- Hollow main shaft of a small robot. It turns the upper body, and the arm's leads run down through it.
- Datum: underside of the body's floor; depths are measured downward.
- Floor: 6 mm thick, 18 mm centring bore, four M3 screws on a 12 mm radius, and a slot for a 3 mm dowel at the same radius.
- Two 6806 bearings (30 mm bore) with a spacer, from 4 to 21 mm deep. Inner rings may be touched up to 33.6 mm diameter.
- Belt pulley, 25 mm bore, from 21 to 44 mm, with an M4 set screw at 38 mm.
- M25 x 1.5 locknut, 9 mm thick, under the pulley.
- A cable reel sits against the foot at 54 mm, with a key 3.6 mm wide and 1.2 mm high.
- A nylon tube of 16 mm outside diameter lines the bore.
- Loads: 4 N m overturning, 2.3 N m torque.
- 600 a year.

The bore comes first: 16.1 mm for the liner. What remains is still strong. On the 30 mm journal, 4 N m gives about 1.6 MPa (4,000 / 2,430 mm³) before the screw holes are counted.

I turn it from free-cutting steel, with journal, pulley seat and thread in one chucking so that belt and bearings run true. A 33.6 mm collar, 4 mm high, bears on the upper inner ring and carries the floor, and a 17.97 mm pilot centres the floor.

The journal is 30.01 mm, a light press. It ends 0.5 mm short of the lower bearing's face, so the nut squeezes pulley, rings and spacer against the collar and never bottoms on a step.

Below, the 24.97 mm pulley seat ends in a 3 mm thread relief. A milled flat takes the set screw, so its burr cannot jam the pulley. A 4 mm slot in the foot receives the reel's key. The piece is blackened.

The part in CadQuery (millimetres):

```python
"""Spindle, foot down: z runs upward, and the underside of the body's floor is at z = 104."""

import math
import cadquery as cq


def polar(radius, angle, about=(0, 0)):
    return about[0] + radius * math.cos(math.radians(angle)), about[1] + radius * math.sin(math.radians(angle))


DOWEL_PRESS = 2.98
LEAD_IN = 0.3
BIG_BORE = 30
BIG_W = 7
BIG_INNER = 33.6
HOUSING_TOP = 100
HOUSING_FOOT = 81.5
HOUSING_LIP = 1.5
BIG_Z = (HOUSING_FOOT + HOUSING_LIP, HOUSING_TOP - BIG_W)
SPINDLE_FOOT, SPINDLE_BORE, SPINDLE_PILOT, SPINDLE_PILOT_H = 50, 16.1, 18, 3
KEY_W = 4
KEY_Z = 50.5
SPINDLE_SCREWS, SPINDLE_DOWEL = [polar(12, a) for a in (45, 135, 225, 315)], (12, 0)
SPINDLE_TAP = 8
WHEEL_BORE = 25
RELIEF_D = 22.7
RELIEF_W = 3
WHEEL_Z, WHEEL_SET_Z, WHEEL_FLAT, WHEEL_FLAT_W = 60, 66, 11.5, 5
GAP = 0.5
FLOOR_Z = 104
DOWEL_L = 8


def turned(profile):
    """The half section (diameter, z) of a round piece."""
    return cq.Workplane("XZ").polyline([(d / 2, z) for d, z in profile]).close()


BIG_JOURNAL = BIG_BORE + 0.01
WHEEL_FIT, PILOT_FIT, SPINDLE_STEP, RELIEF_Z = WHEEL_BORE - 0.03, SPINDLE_PILOT - 0.03, BIG_Z[0] + GAP, WHEEL_Z

c, top = GAP, FLOOR_Z + SPINDLE_PILOT_H
spindle = turned([
    (SPINDLE_BORE + 2 * LEAD_IN, SPINDLE_FOOT),
    (WHEEL_BORE - 2, SPINDLE_FOOT),
    (WHEEL_BORE, SPINDLE_FOOT + 1),
    (WHEEL_BORE, RELIEF_Z),
    (RELIEF_D, RELIEF_Z),
    (RELIEF_D, RELIEF_Z + RELIEF_W),
    (WHEEL_FIT, RELIEF_Z + RELIEF_W),
    (WHEEL_FIT, SPINDLE_STEP),
    (BIG_JOURNAL - 2 * c, SPINDLE_STEP),
    (BIG_JOURNAL, SPINDLE_STEP + c),
    (BIG_JOURNAL, HOUSING_TOP),
    (BIG_INNER, HOUSING_TOP),
    (BIG_INNER, FLOOR_Z),
    (PILOT_FIT, FLOOR_Z),
    (PILOT_FIT, top - LEAD_IN),
    (PILOT_FIT - 2 * LEAD_IN, top),
    (SPINDLE_BORE + 2 * LEAD_IN, top),
    (SPINDLE_BORE, top - LEAD_IN),
    (SPINDLE_BORE, SPINDLE_FOOT + LEAD_IN),
]).revolve(360, (0, 0), (0, 1))

floor = cq.Workplane("XY", origin=(0, 0, FLOOR_Z))
spindle = spindle.copyWorkplane(floor).pushPoints(SPINDLE_SCREWS).hole(3, SPINDLE_TAP)
spindle = spindle.copyWorkplane(floor).pushPoints([SPINDLE_DOWEL]).hole(DOWEL_PRESS, DOWEL_L / 2)

# flat for the pulley's set screw
spindle = spindle.cut(
    cq.Workplane("XY", origin=(WHEEL_FLAT, 0, WHEEL_SET_Z))
    .box(WHEEL_BORE, WHEEL_BORE, WHEEL_FLAT_W, centered=(False, True, True))
)

# slot for the reel's key
spindle = spindle.cut(
    cq.Workplane("YZ", origin=(0, 0, SPINDLE_FOOT))
    .slot2D(2 * (KEY_Z - SPINDLE_FOOT) + KEY_W, KEY_W, 90)
    .extrude(WHEEL_BORE)
)

result = spindle
```
